This tube carries a drone's motor outboard of a folding hinge, with the power leads inside. Stations are from its inner end.

- Hinge socket: bore 35.3 mm, from 0 to 34, bonded, with 3.2 mm rivets at both sides at 19.
- Motor mount: clamps on a 35 mm diameter from 285 outward, with side rivets at 297 and 353. A lamp's spigot begins at 382.
- Controller on top: its 37.5 × 16.5 mm lead collar enters the tube at 187.
- A locking sleeve with a 35 mm O-ring is pushed on from the outer end.
- Load: 150 N upward at the motor axis, 337.
- Vibration: rotors hover at 42 to 53 Hz. With 1.36 kg at the motor, first bending must stay below 35 Hz; everything inboard of the tube gives 7.3 mm/kN.
- 1,200 a year.

Stiffness has an upper limit here, and that settles the wall. Below 35 Hz the whole arm must be softer than 66 N/mm. A 35 × 0.8 mm tube has EI = 0.9 × 10⁹ N mm² and gives 10.3 mm/kN. With the 7.3 inboard that makes 57 N/mm and 33 Hz.

In so thin a wall I expect up to 130 MPa at the ends of the lead slot, still to be tested. Under vibration that is too much for 6061, so I take 7075-T6. At the socket's mouth 150 N × 303 mm on 719 mm³ is 63 MPa. Across the lead slot it is under 60 before the rise at the slot's ends, against about 480 at yield.

The tube is sawn to 377 mm, which ends 5 mm short of the lamp. The slot is 38 × 17 mm with round ends, 0.25 mm clear of the collar. The rivet holes lie at right angles to it, so they also set the motor upright. Both ends have a turned cone, 0.5 mm deep over 1.5; the outer one lets the O-ring ride on without being cut. Further in, the ring crosses the four outer rivet holes and the lead slot, where sharp edges could nick it, so their outer edges are rounded by 0.2 mm.

The model, in CadQuery:

```python
"""Arm tube. Stations here run along x from the drone's centre, so the tube's inner end lies at 263; z is up."""

import cadquery as cq

RIVET_HOLE = 3.3
HINGE_S = 237
MOTOR_S = 600
TUBE_D = 35
TUBE_SEAT = 26
KNUCKLE_RIVET = 45
ARM_S, ARM_WALL = (HINGE_S + TUBE_SEAT, 640), 0.8
ARM_LEAD_IN = (1.5, 0.5)  # length and depth of the 18 degree cone at each end, over which the sleeve's O-ring goes on (ISO 3601-2)
ARM_SLOT = (450, 38, 17)  # station, length and width of the way into the controller
ARM_EDGE = 0.2  # rounding of the slot and the outer rivet holes, which the O-ring crosses
RIVET_X = (-40, 16)
TUBE_RIVETS = [HINGE_S + KNUCKLE_RIVET, *(MOTOR_S + x for x in RIVET_X)]  # square to the slot: they set the rotor's axis upright and back up glue and clamp
ARM_TIPS = [[(TUBE_D / 2 - ARM_LEAD_IN[1], s), (TUBE_D / 2, s + inward * ARM_LEAD_IN[0])] for s, inward in zip(ARM_S, (1, -1))]

bore = TUBE_D / 2 - ARM_WALL
tube = (
    cq.Workplane("XZ")  # the surface's seam lies underneath, clear of the rounded edges
    .polyline([(x, -r) for r, x in [(bore, ARM_S[0]), (bore, ARM_S[1]), *ARM_TIPS[1], *ARM_TIPS[0][::-1]]])
    .close()
    .revolve(360, (0, 0, 0), (1, 0, 0))
)
slot = cq.Workplane("XY").center(ARM_SLOT[0], 0).slot2D(*ARM_SLOT[1:]).extrude(TUBE_D)
rivets = (
    cq.Workplane("XZ")
    .pushPoints([(s, 0) for s in TUBE_RIVETS])
    .circle(RIVET_HOLE / 2)
    .extrude(TUBE_D / 2 + 1, both=True)
)
tube = tube.cut(slot).cut(rivets)

outside = max(tube.faces("%CYLINDER").vals(), key=lambda face: face.Area())
edges = [edge for wire in outside.innerWires() for edge in wire.Edges() if edge.Center().x > TUBE_RIVETS[0] + RIVET_HOLE]
result = tube.newObject(edges).fillet(ARM_EDGE)
```
